The side skirt of a floor robot has a level ledge, 3 mm of ABS, which is screwed down from above to a steel plate. There is a gap of 9 mm between the ledge's underside and the plate. Something must fill it, or the screw bends the ledge.

Measured from the axis of the M4 screw, the ledge ends 7.2 inboard and the plate's edge passes 8.5 outboard. The screw is tightened to 1 N m, which clamps with roughly 1,250 N. The skirt comes off for service, and nothing loose may then fall out or have to be lined up again. Floor water and a mildly acidic agent splash here. Two per robot, 240 a year.

The screw only needs a solid column under the ledge, so this is a plain round spacer, 9 high to match the gap.

The outside diameter is 14. That is about the most that fits between the ledge's inner edge and the plate's outer one, and it spreads the clamping well. The bore is 5, which passes the M4 screw with some play for a formed skirt. Over the ring that leaves, the pressure is 1,250/134 = 9 MPa, which nylon bears without creeping much.

It is bonded under the ledge, so it leaves and returns with the skirt.

PA12 stands up to water and the agent, and takes a primed bond. At 240 a year, powder printing makes it beside the robot's other small fittings without a tool.

The part in OpenSCAD (millimetres):

```openscad
// Ledge pad.

$fn = 96;

WALL = 3;
SKIRT_TOP = 202;
PAD_BOSS_D = 14;
BASE_Z = 185;
BASE_T = 5;
BASE_TOP = BASE_Z + BASE_T;

d = PAD_BOSS_D;
height = SKIRT_TOP - WALL - BASE_TOP;
screw = 4;
eps = 0.01;

difference() {
    cylinder(d = d, h = height);
    translate([0, 0, -eps])
        cylinder(d = screw + 1, h = height + 2 * eps);
}
```
